- The top of a steel pedestal that carries a robot arm through a cabinet's roof. Datum: the arm's vertical axis and the plate's top face.
- Arm foot: a flat ring, 120 to 192 mm across. It has four 9 mm holes at 45° and two 8 mm pin holes at 0° and 180°, all on a 178 mm circle.
- The arm's leads loop 13 mm below its foot, within 50 mm of the axis.
- Four legs, 40 mm square, centred at (±155, ±105).
- A foam ring, 196 to 224 mm across, seals the roof against the plate.
- Tipping moment: 433 N m peak.
- No rain may pass the foot into the cabinet. 20 a year.

The arm needs a flat seat, and welding four legs pulls a plate out of flat. So I laser cut it from 12 mm S235, weld, then face it to 11 mm and machine the arm's holes and groove in the true surface.

The plate is 360 × 270, with 5 to 10 mm outside each leg for its weld. Between the legs the sides are cut in to a 236 mm waist. That saves about 1.5 kg and still backs the 224 mm foam ring.

Four M8 threads hold the arm. The arm swings round, so the peak moment can lie along a diagonal and load one screw by 433 / 0.178 = 2.4 kN, which is little for M8. Two 7.98 mm holes grip the locating pins.

The leads loop through a 116 mm eye. Round it runs a groove, 139 to 147 mm across and 2.3 deep. A 3 mm O-ring in it is squeezed by 23% and keeps rain out of the eye. The threads and pin holes go through the plate outside the O-ring: thread lock on the screws and the pins' press fit close them.

CAD program (build123d, mm):

```python
"""Pedestal plate. The arm's axis is z; the underside is z = 0 and the top face z = 11."""

import math
from build123d import *

PEDESTAL = (360, 270)
PEDESTAL_T = 11
PEDESTAL_WAIST, PEDESTAL_EYE = (236, 140), 116
BASE_RING, RING_GROOVE = (140, 3), (4, 2.3)  # an O-ring under the arm's base, squeezed 23%, shuts off the eye
BASE_PCD = 178


def polar(r, angle):
    return r * math.cos(math.radians(angle)), r * math.sin(math.radians(angle))


def ring(pcd, count, start=0, z=0):
    return [(*polar(pcd / 2, start + 360 * k / count), z) for k in range(count)]


def outline(points):
    """A face through points (x, y); a third number is the radius of an arc to that point, positive if it turns right."""
    edges = [RadiusArc(a[:2], b[:2], b[2], mode=Mode.PRIVATE).edge() if len(b) > 2 else Edge.make_line(a[:2], b) for a, b in zip(points, [*points[1:], points[0]])]
    return Face(Wire(edges))


def spun(section):
    """Revolves a section (r, z) about z."""
    with BuildPart(mode=Mode.PRIVATE) as piece:
        revolve(Plane.XZ * outline(section), Axis.Z)
    return piece.part


def sleeve(outer, inner, z0, z1):
    return spun([(inner / 2, z0), (outer / 2, z0), (outer / 2, z1), (inner / 2, z1)])


def plate(size, t, r, holes=(), at=(0, 0)):
    """A flat piece with round corners; holes are (diameter, places)."""
    with BuildPart(mode=Mode.PRIVATE) as piece:
        with BuildSketch():
            with Locations(at):
                RectangleRounded(*size, r)
            for d, places in holes:
                with Locations(*[p[:2] for p in places]):
                    Circle(d / 2, mode=Mode.SUBTRACT)
        extrude(amount=t)
    return piece.part


BASE_BOLTS, BASE_PINS, PIN_SEAT = ring(BASE_PCD, 4, 45), ring(BASE_PCD, 2), 7.98

with BuildPart() as top:
    add(plate(PEDESTAL, PEDESTAL_T, 10, [(8, BASE_BOLTS), (PIN_SEAT, BASE_PINS), (PEDESTAL_EYE, [(0, 0)])]))
    with BuildSketch():
        with GridLocations(PEDESTAL_WAIST[0] + PEDESTAL[0], 0, 2, 1):
            RectangleRounded(PEDESTAL[0], PEDESTAL_WAIST[1], 25)
    extrude(amount=PEDESTAL_T, mode=Mode.SUBTRACT)
    add(sleeve(sum(BASE_RING) + RING_GROOVE[0], sum(BASE_RING) - RING_GROOVE[0], PEDESTAL_T - RING_GROOVE[1], PEDESTAL_T), mode=Mode.SUBTRACT)

result = top.part
```
